A hand valve has a tapered rotor in an open barrel, and this piece closes the barrel. It keeps in the rotor, a spring and an O-ring, and the lever's turning must not loosen it.

Take the barrel's open end as datum. The barrel carries an outside thread, 20 mm x 1.5 and 11 mm long, round a 14.3 mm bore. The rotor's 8.4 mm shaft comes out through the middle. Below the end, the rotor has an 11 mm neck between a step at 10.5 mm and a shoulder at 7.2 mm.

The O-ring, 11 x 2, lies on the step and seals radially, so it must be kept in place but not pressed. The spring is 10.9 mm across, stands on the shoulder, and needs its upper seat level with the barrel's end; it pushes with 26 N. The lever sweeps 4 mm above that end. Room temperature, 3,000 a year.

The collar screws down until its floor lands on the barrel's end. Being tight against that face, it isn't turned loose by the lever, and the spring gets a fixed seat.

The floor is 2 mm thick, which leaves 2 mm of air under the lever. Inside, a thin spigot reaches 7.6 mm into the bore. It stops 2.9 mm above the rotor's step, so the 2 mm ring is trapped without being pressed. The spigot's own bore, about 11.5 mm, keeps the spring central.

Outside, the collar is 25 mm across with 16 ribs for the fingers, since it is fitted by hand. PP is cheap, and moulds cleanly at a 1.5 mm pitch. The threaded core unscrews from the mould.

The model, in FreeCAD:

```python
"""Valve collar. It is screwed home on the barrel's end. Its floor backs the spring, and its spigot closes the O-ring's gland without pressing the ring.
z runs outward along the barrel, whose open end lies at z = 48."""

import math

import FreeCAD as App
import Part
from FreeCAD import Vector

DRAFT = 1
BARREL_END = 48
BARREL_D = 20
SEAT_D = 14.2
ROTOR_STEP = 37.5
ROTOR_NECK_D = 11
SHAFT_D = 8.4
ROTOR_GLAND = 2.9
COLLAR_Z, COLLAR_END, COLLAR_D, COLLAR_RIBS = 39, 50, 25, 16


def turned(points):
    """A solid of revolution about z from its half section (radius, z)."""
    outline = [Vector(r, 0, z) for r, z in points]
    face = Part.Face(Part.makePolygon(outline + outline[:1]))
    return face.revolve(Vector(0, 0, 0), Vector(0, 0, 1), 360)


def rib_section(z, inset):
    """The rib's rectangle at height z, drawn in by inset on each side."""
    x, y = 3 / 2 - inset, 2.2 / 2 - inset
    mid = COLLAR_D / 2
    corners = [Vector(mid - x, -y, z), Vector(mid + x, -y, z), Vector(mid + x, y, z), Vector(mid - x, y, z)]
    return Part.makePolygon(corners + corners[:1])


spigot = ROTOR_STEP + ROTOR_GLAND

height = COLLAR_END - COLLAR_Z
collar = Part.makeCone(COLLAR_D / 2, COLLAR_D / 2 - height * math.tan(math.radians(DRAFT)), height, Vector(0, 0, COLLAR_Z))

rib_inset = (BARREL_END - COLLAR_Z) * math.tan(math.radians(2))
rib = Part.makeLoft([rib_section(COLLAR_Z, 0), rib_section(BARREL_END, rib_inset)], True, True)
ribs = [rib.rotated(Vector(0, 0, 0), Vector(0, 0, 1), i * 360 / COLLAR_RIBS) for i in range(COLLAR_RIBS)]
collar = collar.multiFuse(ribs).removeSplitter()

collar = collar.cut(turned([(0, COLLAR_Z), (BARREL_D / 2, COLLAR_Z), (BARREL_D / 2, BARREL_END), (SEAT_D / 2, BARREL_END), (SEAT_D / 2 - 0.1, spigot),
                            (ROTOR_NECK_D / 2 + 0.3, spigot), (ROTOR_NECK_D / 2 + 0.2, BARREL_END), (SHAFT_D / 2 + 0.1, BARREL_END), (SHAFT_D / 2 + 0.05, COLLAR_END), (0, COLLAR_END)]))

result = collar.removeSplitter()
Part.show(result)
```
